- Carries the two wheel bearings of a robot's drive and joins them to the suspension arm. 240 are needed a year.
- Datum: the arm's outer face; distances run outward.
- Arm: six M4 screws on a 78 mm circle pass through from outside.
- The reducer's ring gear, 62 mm in diameter, stands 6 mm out of the arm and sets the centre.
- Bearings 35 × 47 × 7 lie at 6 to 13 mm and 24 to 31 mm. Their inner rings are pressed on rotating parts, which fix their spacing; the outer rings must slide in at assembly.
- A 50 × 62 × 7 shaft seal closes the outer end, at 33 to 40 mm.
- The wheel turns round it: a cup of 104 mm bore, from 11 mm out to its web at 43 mm.
- Wheel load: 450 N at 30 mm, and 200 N sideways at a radius of 75 mm.
- Dusty indoor floors; grease inside.

Everything here is round and must share one axis, so I turn it from 6061 and drill the six holes afterwards. The outer seats are bored first. The inner ones follow in soft jaws, gripping a diameter turned in the first chucking.

An 88 mm flange, 8 mm thick, takes the screws. A 68 mm nose reaches into the wheel and ends 3 mm short of its web. At the seal its wall is 3 mm.

A 62 mm recess, 6 mm deep, centres the part on the ring gear.

The inner rings already fix the bearings' spacing, and a second fixed spacing would load the balls. The shoulder between the seats is therefore 10.9 mm wide in a gap of 11. The seats are 0.03 mm over size, so the outer rings slide in and are held by retaining compound.

The wheel load falls only 2.5 mm outside the middle of the outer bearing.

The part in OpenSCAD (millimetres):

```openscad
// Bearing housing.

$fn = 192;

DRIVE_D = 88;
DRIVE_PCD = 78;
RING_D = 62;
// between the wheel bearings' outer rings and their shoulder; round them, for retaining compound
WHEEL_PLAY = 0.1;
RETAINER = 0.03;
CLEAR = 4.5;  // M4

EDGE = 0.5;
FLANGE = 8;
LENGTH = 40;
BODY_D = 68;
SHOULDER_D = 43;
SEAT_D = 47 + RETAINER;

// the heights of the steps in the bore
LOWER_SEAT = 6;
SHOULDER = LOWER_SEAT + 7;
UPPER_SEAT = SHOULDER + 11 - WHEEL_PLAY;
UPPER_RING = UPPER_SEAT + 9 + WHEEL_PLAY;

eps = 0.01;

// The corners (r, z) of the housing, up its outside and down its inside, with every outer square edge broken.
module half_section() {
    drive = DRIVE_D / 2;
    body = BODY_D / 2;
    ring = RING_D / 2;
    seat = SEAT_D / 2;
    shoulder = SHOULDER_D / 2;

    polygon([
        // outside
        [drive - EDGE, 0], [drive, EDGE],
        [drive, FLANGE - EDGE], [drive - EDGE, FLANGE],
        [body, FLANGE],
        [body, LENGTH - EDGE], [body - EDGE, LENGTH],
        // inside
        [ring + EDGE, LENGTH], [ring, LENGTH - EDGE],
        [ring, UPPER_RING],
        [seat + EDGE, UPPER_RING], [seat, UPPER_RING - EDGE],
        [seat, UPPER_SEAT],
        [shoulder + EDGE, UPPER_SEAT], [shoulder, UPPER_SEAT - EDGE],
        [shoulder, SHOULDER + EDGE], [shoulder + EDGE, SHOULDER],
        [seat, SHOULDER],
        [seat, LOWER_SEAT + EDGE], [seat + EDGE, LOWER_SEAT],
        [ring, LOWER_SEAT],
        [ring, EDGE], [ring + EDGE, 0]
    ]);
}

module holes(count, pcd, d, depth) {
    for (k = [0 : count - 1])
        rotate([0, 0, 360 * k / count])
            translate([pcd / 2, 0, -eps])
                cylinder(d = d, h = depth + 2 * eps);
}

difference() {
    rotate_extrude() half_section();
    holes(6, DRIVE_PCD, CLEAR, FLANGE);
}
```
